- 150 a year, for the head of a hydraulic grab used outdoors.
- The part ties four brackets together at the bottom and carries an oil block.
- Datum: the centre of its top face.
- Brackets: four, at 90°. Each stands on the top face with two cheeks, 104 mm apart over the outside, from radius 84 to 163. Beyond 163 the cheeks reach down past the part's end.
- Oil block: 80 mm square, in the centre, with four M8 threads on a 60 mm pitch circle in line with the brackets. It is screwed on from below.
- Worst load: one pair of cheeks pulls outward with 29 kN.
- The underside faces the stones and scrap in the bowl, so nothing may stand proud of it.

Four brackets pull outward and the middle holds a block, so the natural shape is a cross. I laser-cut it from 12 mm S355, 326 mm over the arms.

The arms are 116 mm wide. That leaves a 6 mm ledge outside each cheek, enough for a fillet weld with 5 mm legs. Two such welds 79 mm long carry 29 kN at about 52 MPa in their throats. The arm itself sees 29,000 / (116 × 12) = 21 MPa. Between the arms, R70 curves replace sharp inside corners, where the pull would concentrate.

The four M8 holes are countersunk from below, so the screw heads lie flush and the load can't strike them. A head takes about 4.5 mm of the 12 mm, which leaves solid plate under its cone.

The model, in FreeCAD:

```python
"""Lower plate. Ties the brackets together under the pivots, and carries the distributor.

z = 0 is the underside; the brief's datum, the centre of the top face, lies at z = 12."""

import math

import FreeCAD as App
import Part
from FreeCAD import Vector

LOWER_T = 12
LOWER_ARM = 163
LOWER_HALF = 58
LOWER_R = 70
BLOCK_SCREWS = 60
SCREW_CLEAR = 9
SCREW_HEAD = 17.92

plate = Part.makeBox(2 * LOWER_ARM, 2 * LOWER_HALF, LOWER_T, Vector(-LOWER_ARM, -LOWER_HALF, 0))
plate = plate.fuse(
    Part.makeBox(2 * LOWER_HALF, 2 * LOWER_ARM, LOWER_T, Vector(-LOWER_HALF, -LOWER_ARM, 0))
).removeSplitter()

# the four upright edges where the arms meet
inner = [
    e for e in plate.Edges
    if abs(e.CenterOfMass.z - LOWER_T / 2) < 0.01
    and math.hypot(e.CenterOfMass.x, e.CenterOfMass.y) < LOWER_ARM
]
plate = plate.makeFillet(LOWER_R, inner)

# screw holes, countersunk from the underside
sink_depth = (SCREW_HEAD - SCREW_CLEAR) / 2
holes = []
for i in range(4):
    a = math.radians(90 * i)
    p = Vector(BLOCK_SCREWS / 2 * math.cos(a), BLOCK_SCREWS / 2 * math.sin(a), 0)
    holes.append(Part.makeCylinder(SCREW_CLEAR / 2, LOWER_T + 2, p - Vector(0, 0, 1)))
    holes.append(Part.makeCone(SCREW_HEAD / 2, SCREW_CLEAR / 2, sink_depth, p))
plate = plate.cut(holes).removeSplitter()

result = plate
Part.show(result)
```
